Design the piece that lets a drone's camera be tilted by hand, keeps the angle in flight and holds motor vibration off the picture. One sits each side, 3,000 a year. Taking the tilt axis as datum, it fits a rounded opening of 18 x 12.4 mm, centred 2 mm aft, in a plate 2 mm thick. The plate's inner face is 1.5 mm from the camera. Two M2 screws with 3.5 mm heads pass into the camera, 3 mm above and below the axis at mid-tilt, and swing 20 degrees either way. Some cameras have one screw a side instead, 4 to 7 mm aft. The piece must not fall out through the opening, and it works outdoors.

Silicone damps vibration, grips and stands weather, and a simple two-part press mould makes this shape. The body fills the plate's opening, and a flange 0.7 mm wider all round stops it going through.

The flange is 1.6 mm thick in a gap of 1.5, so the camera alone squeezes it by 0.1 mm. The screw heads then tighten on the 3.6 mm total height and set the friction.

Over 20 degrees a screw moves 3 x sin 20° = 1.03 mm fore and aft but only 0.2 mm in height. Two straight slots therefore do for curved ones. They are 2.4 mm wide, with 4 mm between end centres, and each head still bears on both edges. Their centre lines lie 2.7 mm from the axis, so at mid-tilt a screw, at 3 mm, presses 0.1 mm into the outer edge; the silicone gives that much, and at 20 degrees the screw is clear. A third slot, centred 5.8 mm aft, takes the single-screw cameras.

The part in CadQuery (millimetres):

```python
"""Camera insert. The camera's screws slide in the two front slots as it is tilted; the third takes a camera with one screw a side."""

import cadquery as cq

M2 = 2
CAGE_X = 14
CAGE_T = 5
CAMERA_W = 20
CAMERA_SCREW = 3
CHEEK_T = 2
INSERT_L, INSERT_W, INSERT_AT, INSERT_LIP = 18, 12.4, 2, 0.7
INSERT_SQUEEZE = 0.1
CAGE_IN = CAGE_X - CAGE_T / 2
INSERT_FLANGE = CAGE_IN - CAMERA_W / 2 + INSERT_SQUEEZE

flange = (
    cq.Workplane("XY")
    .center(INSERT_AT, 0)
    .slot2D(INSERT_L + 2 * INSERT_LIP, INSERT_W + 2 * INSERT_LIP)
    .extrude(INSERT_FLANGE)
)
body = (
    cq.Workplane("XY")
    .center(INSERT_AT, 0)
    .slot2D(INSERT_L, INSERT_W)
    .extrude(INSERT_FLANGE + CHEEK_T)
)
slots = (
    cq.Workplane("XY")
    .pushPoints([(-0.3, CAMERA_SCREW - 0.3), (-0.3, 0.3 - CAMERA_SCREW), (5.8, 0)])
    .slot2D(4 + M2 + 0.4, M2 + 0.4)
    .extrude(INSERT_FLANGE + CHEEK_T)
)

result = flange.union(body).cut(slots)
```
